- Brings rinsing water from under a worktop to a level spray bar over a basin, and is all that holds the bar up.
- Datum: the worktop's upper face, at the point where the water comes through.
- Below: a push-in union for 8 mm tube, on the upright axis. The tube bottoms in it at 14 under the datum.
- Above: the bar, a tube 10 across with a 1 mm wall and 200 long. Its axis lies 78 over the datum and 40 to the rear. It has an 8.1 mm hole in the side that looks to the front, and will be joined for good.
- Water: up to 3 l/min at 2 bar.
- Washed daily, with milk residue about.
- The whole must pull out upward for cleaning.
- 12 a year.

The union asks for an 8 mm tube and the bar has a hole for one, so a single tube with one bend does the job, with no joint in between. I take 304 stainless, 8 × 1, which stands the washing and can be welded to the bar.

The bore is 6 mm. At 3 l/min the water runs at 50 cm³/s / 28 mm² = 1.8 m/s, so little pressure is lost on the way.

The tube starts 14 mm under the worktop, at the bottom of the union. It rises straight for 72 mm and turns to the rear on a radius of 20, which is 2.5 diameters. That leaves a straight end of 17.5 mm to square up and push into the bar.

The lower end has a chamfer of 0.5 mm round its outer edge, free of burrs. A sharp edge, the full 8 mm across, would cut the union's O-ring as the tube is pushed back in after cleaning. The chamfer narrows the tip to 7 mm, so that it eases the ring open; half of the 1 mm wall is left there.

The upper end stops 37.5 mm from the upright axis. There it is 2.5 mm inside the bar's outline: through the 1 mm wall and 1.5 mm beyond, enough to locate it for welding without blocking the flow to either side.

CAD program (CadQuery, mm):

```python
"""Spout."""

import cadquery as cq

SPOUT_D = 8
SPOUT_TOP = 78
SPOUT_BEND = 20
SPOUT_REACH = 40
SPOUT_SUNK, SPOUT_END = 14, SPOUT_REACH - 2.5  # the spout reaches under the deck's face, and into the spray bar
SPOUT_LEAD_IN = 0.5  # chamfer that spares the union's O-ring; free of burrs

path = (
    cq.Workplane("YZ")
    .moveTo(0, -SPOUT_SUNK)
    .lineTo(0, SPOUT_TOP - SPOUT_BEND)
    .tangentArcPoint((SPOUT_BEND, SPOUT_BEND))
    .lineTo(SPOUT_END, SPOUT_TOP)
)

spout = (
    cq.Workplane("XY")
    .workplane(offset=-SPOUT_SUNK)
    .circle(SPOUT_D / 2)
    .circle(SPOUT_D / 2 - 1)
    .sweep(path)
    .faces("<Z")
    .edges(cq.selectors.RadiusNthSelector(-1))
    .chamfer(SPOUT_LEAD_IN)  # outer edge of the lower end
)

result = spout
```
